- Keeps two coiled flat cables in their cup at a robot's wrist, while it turns ±120° with the drum in the middle.
- Datum: the drum's axis, on its end face.
- The drum has two 2.4 mm pilot holes, 12 mm deep, at (1, 6.3) and (−9, −3), for 2.9 mm tapping screws.
- The cup doesn't turn. Its wall has radii of 31 mm inside and 32.5 mm outside, and ends 0.6 mm below the drum's face.
- An outer cover leaves 10 mm above the drum's face near the axis, and 3 mm at a radius of 32 mm.
- The cables' edges may rub on it. No other load.
- Indoors, no lubrication. 500 a year.

A plain disc is enough, as the drum sets its height and the cables only brush against it. Its radius is 32 mm. It laps the cup's wall by 1 mm, so no cable can climb out, and stays within the wall's outside.

Acetal is chosen for the rubbing: it slides dry on the cables' jackets, and on the cup's rim if the disc is pushed down. At 1.5 mm thick, with a screw head of 2.4 mm, it takes 3.9 of the 10 mm available.

Two 3.4 mm holes clear the tapping screws. They lie off the centre and at unequal distances from it, as the drum's bosses do.

The disc is laser-cut from sheet, holes and rim in one pass, with nothing left to machine.

The part in FreeCAD (millimetres):

```python
"""J5 cassette lid."""

import FreeCAD as App
import Part
from FreeCAD import Vector

CLEARANCE = {3: 3.4, 4: 4.5, 5: 5.5, 6: 6.6, 8: 9, 10: 11}
DRUM_LOBE = (1, 6.3, 7)
CASSETTE_R = 31
CASSETTE_WALL = 1.5

DRUM_SCREWS = [DRUM_LOBE[:2], (-9, -3)]


def make_cassette_lid():
    """It turns with the drum."""
    lid = Part.makeCylinder(CASSETTE_R + 1, CASSETTE_WALL)
    for x, y in DRUM_SCREWS:
        lid = lid.cut(Part.makeCylinder(CLEARANCE[3] / 2, CASSETTE_WALL + 2, Vector(x, y, -1)))
    return lid


result = make_cassette_lid()
Part.show(result)
```
